- The cross-piece by which two chains lift a fork carriage; it also carries a valve.
- All positions: x forward, y from the centre line, z from the floor with the forks lowered.
- It joins two upright side plates, inner faces at y +-154, front edges at x 1,192.
- Chain studs M16 at x 1,183, y +-70, with seats at z 230 and nuts below. Pull: up to 17.3 kN each if the lift jams at relief pressure.
- Valve on the top face, held by M6 screws at x 1,200, y +-32.
- Behind, a fixed stay is passed during lifting: its front is at x 1,160 out to y +-88, and at x 1,182 within y +-25.
- In front, a tilting frame begins at x 1,210, with an opening out to y +-108.
- One per truck, 150 a year.

The pull is the first thing to settle. Each chain acts 84 from a side plate: 17.3 kN x 0.084 m = 1.45 kN m, constant between the studs. The narrowest place there is the middle, 30 wide ahead of the stay's nose. At 40 thick it sees 1,453,000 / 8,000 = 182 MPa, about half the yield of S355. At 25 thick it would be 465 MPa, so I keep 40.

The rear edge follows the stay's nose at about 3 mm distance. The front edge reaches x 1,215, into the tilting frame's opening, but only within y +-98; beyond y +-106 it steps back to x 1,192, flush with the side plates.

Plasma cutting gives this outline in one pass. The stud holes are 17.5, and the valve's two threads are blind, 16 deep. The ends are welded to the side plates.

CAD program (CadQuery, mm):

```python
"""Anchor tie."""

import cadquery as cq

RAIL = (130, 44, 14)
RAIL_Y = 312
STEP_Y = 46
RAIL_BACK = [RAIL_Y - k * STEP_Y for k in range(3)]
INNER_GAP = RAIL_BACK[2] - RAIL[1]
SHEAVE_R = 50
ANCHOR_Z = 230
ANCHOR_TIE_T = 40
FREE_X = 1133
FREE_Y = 70
CARRIAGE_Y = INNER_GAP - 2
CARRIAGE_T = 20

CARRIAGE_IN = CARRIAGE_Y - CARRIAGE_T
TILT_FACE = 1192
SELECTOR_SCREWS = [(1200, -32), (1200, 32)]

half = [
    (1185, 26),
    (1163, 49),
    (1163, CARRIAGE_IN),
    (TILT_FACE, CARRIAGE_IN),
    (TILT_FACE, 106),
    (1215, 98),
]

result = (
    cq.Workplane("XY", origin=(0, 0, ANCHOR_Z))
    .polyline(half + [(x, -y) for x, y in reversed(half)])
    .close()
    .extrude(-ANCHOR_TIE_T)
    .pushPoints([(FREE_X + SHEAVE_R, -FREE_Y), (FREE_X + SHEAVE_R, FREE_Y)])
    .hole(17.5)
    .pushPoints(SELECTOR_SCREWS)
    .hole(6, 16)
)
```
